This part closes the rear of a stepper motor, centres the rear bearing within a 0.075 mm air gap and takes the pull of four M3 tie screws, which reach 9.3 mm behind the stator at (16, 25) mm and its quarter turns. From the stator's rear face (57 mm square, 38.4 mm sides between corner flutes, 34.4 mm bore), a 26 mm bearing ends at 7.6 mm, then a 25 x 1 mm shim and a 21.6 mm wave washer working at 1.2 mm, and the 8 mm shaft runs out; the rotor may move back 0.3 mm. Windings and a board fill 36.1 mm diameter to 50.4 mm across flats, pins reach 7.7 mm, and a 13.2 mm wide tab with a socket leaves at one side, up to 8.7 mm back. On that side a cover needs two M2.5 threads, 19 mm apart and 5.1 mm back. Yearly need: 50,000.

Bearing, spring and electrics share one cup, die-cast in A380 and turned on its fits.

- Spigot (34.38 mm) and pocket (26.01 mm) are turned in one chucking, so the bearing sits true to the stator bore.
- The pocket's shoulder lies at 8.9 mm, 0.3 mm behind the shim: a hard push on the shaft lands there and doesn't crush the washer. The washer lies in a 22 mm recess, 0.9 mm deep, over a 2.2 mm floor.
- The winding room is 9.5 mm deep, which clears pins and socket.
- The window for the tab is 13.7 mm wide and 9.2 mm deep. It opens at the joint face with 2° flanks, so the stator drops in along the axis and the die's core forms the window without a slide.
- The tie screws get about 9 mm of M3 thread, three diameters.
- The M2.5 threads run through the side wall, about 3 mm thick there.

The part in build123d (millimetres):

```python
"""Rear bell."""

import math
from build123d import *

FRAME = 57.0
FLAT_WIDTH = 38.4  # of each side, between the corner flutes
FLUTE_R = 4.2  # clears the 8.5 mm head of an ISO 4762 M5 mounting bolt
SHOULDER_R = 2.5
FRONT_LENGTH = 11.5
REAR_LENGTH = 12.0
SHEET = 0.5
STATOR_SHEETS = 64
STACK = STATOR_SHEETS * SHEET
STACK_END = FRONT_LENGTH + STACK
TIE_AT = (16.0, 25.0)
TIE_THREAD = 3.0
OUTER_DRAFT, HUB_DRAFT, INNER_DRAFT = 1.0, 2.0, 3.0
STOCK = 0.4  # left on cast faces that are turned
ROOM_APOTHEM, ROOM_CORNER_R, CAST_FILLET = 25.7, 2.0, 1.0
REAR_ROOM = 9.5
SPIGOT_D, SPIGOT_HEIGHT = 34.38, 1.2  # centres the bell in the stator bore
SHAFT_HOLE = 9.0
LEAD_IN = 0.3
REAR_EDGE_R = 0.6
WINDOW_WIDTH, WINDOW_DEPTH = 13.7, 9.2  # for the board's tab and its socket
POLES = 8
HALF_POLE = 180 / POLES
YOKE_APOTHEM = 25.2
CORE_SHEETS = 25
CORE = CORE_SHEETS * SHEET
MAGNET_LENGTH = 3.0
FRONT_GAP = 0.4  # to the front spigot, which leaves 1.2 to the rear one
ROTOR_START = FRONT_LENGTH + SPIGOT_HEIGHT + FRONT_GAP
ROTOR_END = ROTOR_START + 2 * CORE + MAGNET_LENGTH
BEARING_D = 26.0
BEARING_WIDTH = 8.0
POCKET_D = BEARING_D + 0.01  # H7
COLLAR = 1.5
CORE_ROOM = 0.5  # the spacer bears on the shaft's shoulder, so the cores' height doesn't move the bearing
SEAT_END = ROTOR_END + CORE_ROOM
REAR_BEARING = SEAT_END + COLLAR
END_PLAY = 0.3  # a push on the shaft lands outer ring and shim on the pocket's shoulder, with the core still 0.9 off the bell
SHIM = 1.0
WAVE_HEIGHT = 1.2
WAVE_SEAT_D, WAVE_SEAT_DEPTH = 22.0, WAVE_HEIGHT - END_PLAY
SHIM_START = REAR_BEARING + BEARING_WIDTH
REAR_SHOULDER = SHIM_START + SHIM + END_PLAY
LINER = 1.0
WIRE_PITCH = 0.64
TURNS_A_LAYER = 6
FIRST_TURN = YOKE_APOTHEM - LINER - (TURNS_A_LAYER + 0.35) * WIRE_PITCH  # from the motor's axis
COVER_START = 39.8
COVER_SCREW_PITCH, COVER_SCREW_AT = 19.0, 8.8
COVER_THREAD = 2.5
COVER_SCREW_LENGTH = 5.0


def slope(degrees):
    return math.tan(math.radians(degrees))


def turned(point, degrees):
    """A point (x, y) turned about the motor's axis."""
    c, s = math.cos(math.radians(degrees)), math.sin(math.radians(degrees))
    return (point[0] * c - point[1] * s, point[0] * s + point[1] * c)


def around(point, count):
    return [turned(point, 360 * k / count) for k in range(count)]


def mirrored(half):
    """The whole outline from its half at +x."""
    return [*half, *[(-x, y) for x, y in reversed(half)]]


TIE_POINTS = around(TIE_AT, 4)
ON_BASE = (Align.CENTER, Align.CENTER, Align.MIN)
FORWARD, UPWARD = (180, 0, 0), (-90, 0, 0)  # turn z toward the flange, or toward the cable side


def body_outline(inset=0.0):
    """The square with a flute at each corner, which lets a key reach the mounting bolts."""
    with BuildSketch() as outline:
        Rectangle(FRAME - 2 * inset, FLAT_WIDTH - 2 * inset)
        Rectangle(FLAT_WIDTH - 2 * inset, FRAME - 2 * inset)
        fillet(outline.vertices().sort_by_distance((0, 0, 0))[:4], FLUTE_R + inset)
        fillet(outline.vertices().sort_by_distance((0, 0, 0))[-8:], SHOULDER_R - inset)
    return outline.sketch


def fluted_wall(start, end):
    """The outside of a bell, drafted from its full size at z = 0."""
    with BuildPart() as wall:
        loft([Pos(0, 0, z) * body_outline(z * slope(OUTER_DRAFT)) for z in (start, end)], ruled=True)
    return wall.part


def octagon(apothem, corner_r=0.0):
    with BuildSketch() as outline:
        RegularPolygon(apothem, POLES, major_radius=False, rotation=HALF_POLE)
        if corner_r:
            fillet(outline.vertices(), corner_r)
    return outline.sketch


def revolved(profile):
    """A round body from its (radius, z) profile."""
    with BuildPart() as body:
        with BuildSketch(Plane.XZ):
            Polygon(*profile, align=None)
        revolve(axis=Axis.Z)
    return body.part


def winding_room(depth):
    """The cast hollow round a bell's hub, from the joint face at z = 0 up."""
    with BuildPart() as room:
        extrude(octagon(ROOM_APOTHEM, ROOM_CORNER_R), amount=depth, taper=INNER_DRAFT)
        hub = SPIGOT_D / 2 + STOCK
        Cone(hub, hub + depth * slope(HUB_DRAFT), depth, align=ON_BASE, mode=Mode.SUBTRACT)
        fillet(room.edges().group_by(Axis.Z)[-1], CAST_FILLET)
    return room.part


def boss(diameter, base, top):
    """A turned boss with a lead-in at its top."""
    r, lead = diameter / 2, math.copysign(LEAD_IN, top - base)
    return revolved([(0, base), (r, base), (r, top - lead), (r - LEAD_IN, top), (0, top)])


def bearing_pocket(mouth, floor):
    r, lead = POCKET_D / 2, math.copysign(LEAD_IN, floor - mouth)
    return revolved([(0, mouth), (r + LEAD_IN, mouth), (r, mouth + lead), (r, floor), (0, floor)])


def rear_bell_skin(stock=0.0):
    with BuildPart() as skin:
        add(fluted_wall(-stock, REAR_LENGTH))
        fillet(skin.edges().group_by(Axis.Z)[-1], REAR_EDGE_R)
    return skin.part


def rear_bell_body(stock=0.0):
    """Fluted cup with its window as cast, with this much stock on the joint face at z = 0."""
    with BuildPart() as body:
        add(rear_bell_skin(stock))
        with Locations((0, 0, -stock)):
            add(winding_room(REAR_ROOM + stock), mode=Mode.SUBTRACT)
        with BuildSketch(Plane.XZ.offset(-FRAME / 2)) as window:
            Polygon(*mirrored([(WINDOW_WIDTH / 2 + (WINDOW_DEPTH + stock) * slope(HUB_DRAFT), -stock), (WINDOW_WIDTH / 2, WINDOW_DEPTH)]), align=None)
            fillet(window.vertices().group_by(Axis.Y)[-1], CAST_FILLET)
        extrude(amount=FRAME / 2 - FIRST_TURN, mode=Mode.SUBTRACT)
    return body.part


COVER_SCREW_POINTS = [(side * COVER_SCREW_PITCH / 2, FRAME / 2, COVER_START + COVER_SCREW_AT - STACK_END) for side in (-1, 1)]

with BuildPart() as bell:
    add(rear_bell_body())
    add(boss(SPIGOT_D, 0, -SPIGOT_HEIGHT))
    add(bearing_pocket(-SPIGOT_HEIGHT, REAR_SHOULDER - STACK_END), mode=Mode.SUBTRACT)
    with Locations(Location((0, 0, REAR_SHOULDER + WAVE_SEAT_DEPTH - STACK_END), FORWARD)):
        Cylinder(WAVE_SEAT_D / 2, WAVE_SEAT_DEPTH, align=ON_BASE, mode=Mode.SUBTRACT)
        CounterSinkHole(SHAFT_HOLE / 2, SHAFT_HOLE / 2 + LEAD_IN, counter_sink_angle=90)
    with Locations(*[Location((x, y, 0), FORWARD) for x, y in TIE_POINTS]):
        CounterSinkHole(TIE_THREAD / 2, TIE_THREAD / 2 + LEAD_IN, counter_sink_angle=90)
    with Locations(*[Location(point, UPWARD) for point in COVER_SCREW_POINTS]):
        Hole(COVER_THREAD / 2, COVER_SCREW_LENGTH)

result = bell.part
```
